On the lid of an oil-sealed pump, exhaust gas leaves through a 50 mm hole. We need a housing over it that encloses the mist catcher and carries the outlet cap.

Take the hole's centre on the gasket's top face as datum. The catcher is three discs of 56 mm diameter, each with three 10 mm holes, up to 76 mm high, on an M6 rod that ends 84 mm up. Gas should pass through the discs and not round them. Four M5 screws on an 86 mm circle hold the housing to the lid. The cap has a G1 internal thread 14 mm deep and is 42 mm across.

A filler plug nearby leaves 53 mm of radius at the lid. Pressure stays below 0.1 bar; the gas is warm, wet and oily. Yearly need: 600.

Pressure hardly loads this piece: it needs a tight flange, a close barrel and a threaded neck in one body. Grey iron, sand cast round a core, gives that shape without welds. The core is held at both open ends.

The barrel is 70 mm outside. With 5 mm walls, a plain 60 mm bore leaves 2 mm round the discs. That ring has an area of 364 mm², but a disc's three holes have only 236 mm², so most gas goes round the discs. The bore is therefore 57 mm: cored at 53 mm, then turned from the flange to 80 mm up, with a 2 mm chamfer at the mouth to lead the discs in. The slim rod gives if they stand a little off centre. The ring has 89 mm², and nearly three quarters of the open area is in the holes. The walls are 6.5 mm thick round the discs and 8.5 mm above them, and the step between the two faces down. The barrel stays straight to about 103 mm, clear of the rod's end, and then curves in to the neck, with no ledge on which oil could stand.

The flange is 100 mm across, inside the 53 mm radius, and 7 mm thick, with four 5.5 mm holes. A 3 mm fillet joins it to the barrel.

The neck is 12 mm high, so the cap's 14 mm thread does not bottom and the cap seats on the shoulder. Its 24 mm bore leaves 3 mm of wall at the thread's relief.

The model, in CadQuery:

```python
"""Exhaust dome."""

import math
import cadquery as cq

G1 = (33.249, 2.309)
CLEAR = {4: 4.5, 5: 5.5, 6: 6.6, 8: 9, 10: 11}
DOME_D, DOME_CROWN_T, DOME_SHOULDER, DOME_H = 70, 5, 103, 128
DOME_CORE_D, DOME_BORE, DOME_BORE_L, DOME_LEAD = 53, 57, 80, 2  # cored, then turned to fit closely round the 56 mm discs
DOME_FLANGE_D, DOME_FLANGE_T, DOME_ROOT = 100, 7, 3
DOME_PCD, DOME_SCREWS, DOME_TURN = 86, 4, 10
CAP_D = 42
NECK_H = 12
NECK_BORE = 24


def half_section(*points):
    """(radius, z) corners of a turned piece."""
    return cq.Workplane("XZ").polyline(points).close()


def relief(size):
    """Diameter and width of the groove that a male thread runs out into."""
    d, pitch = size
    return round(d - 1.4 * pitch, 1), math.ceil(1.6 * pitch)


def stud(size, tip, shoulder):
    """Corners of a male thread, from its chamfered tip over the relief to the shoulder."""
    r, (neck, width), way = size[0] / 2, relief(size), math.copysign(1, shoulder - tip)
    return [
        (neck / 2, tip),
        (r, tip + way * (r - neck / 2)),
        (r, shoulder - way * width),
        (neck / 2, shoulder - way * width),
        (neck / 2, shoulder),
    ]


def dome_section(r, foot, crown, neck, top):
    """A barrel whose shoulder curves in to a neck at the height of crown."""
    return (
        cq.Workplane("XZ")
        .moveTo(neck, crown)
        .lineTo(neck, top)
        .lineTo(0, top)
        .lineTo(0, foot)
        .lineTo(r, foot)
        .lineTo(r, DOME_SHOULDER)
        .tangentArcPoint((neck, crown), relative=False)
        .close()
    )


def dome_skin(foot, top):
    return dome_section(DOME_D / 2, foot, DOME_H, CAP_D / 2 - 1, top)


def dome_room(foot, top):
    """The hollow as cored."""
    return dome_section(DOME_CORE_D / 2, foot, DOME_H - DOME_CROWN_T, NECK_BORE / 2, top)


r, flange, top = DOME_D / 2, DOME_FLANGE_D / 2, DOME_H + NECK_H

flange_plate = half_section(
    (0, 0),
    (flange, 0),
    (flange, DOME_FLANGE_T - 0.5),
    (flange - 0.5, DOME_FLANGE_T),
    (0, DOME_FLANGE_T),
).revolve()

turned_bore = half_section(
    (0, 0),
    (DOME_BORE / 2 + DOME_LEAD, 0),
    (DOME_BORE / 2, DOME_LEAD),
    (DOME_BORE / 2, DOME_BORE_L),
    (0, DOME_BORE_L),
).revolve()

screw_holes = (
    cq.Workplane("XY")
    .polarArray(DOME_PCD / 2, DOME_TURN, 360, DOME_SCREWS)
    .circle(CLEAR[5] / 2)
    .extrude(DOME_FLANGE_T)
)

dome = (
    dome_skin(0, top)
    .revolve()
    .union(flange_plate)
    .edges("%CIRCLE")
    .filter(lambda e: abs(e.radius() - r) < 0.001 and abs(e.Center().z - DOME_FLANGE_T) < 0.001)
    .fillet(DOME_ROOT)
    .cut(half_section(*stud(G1, top, DOME_H), (r, DOME_H), (r, top)).revolve())
    .cut(dome_room(0, top).revolve())
    .cut(turned_bore)
    .cut(screw_holes)
)

result = dome
```
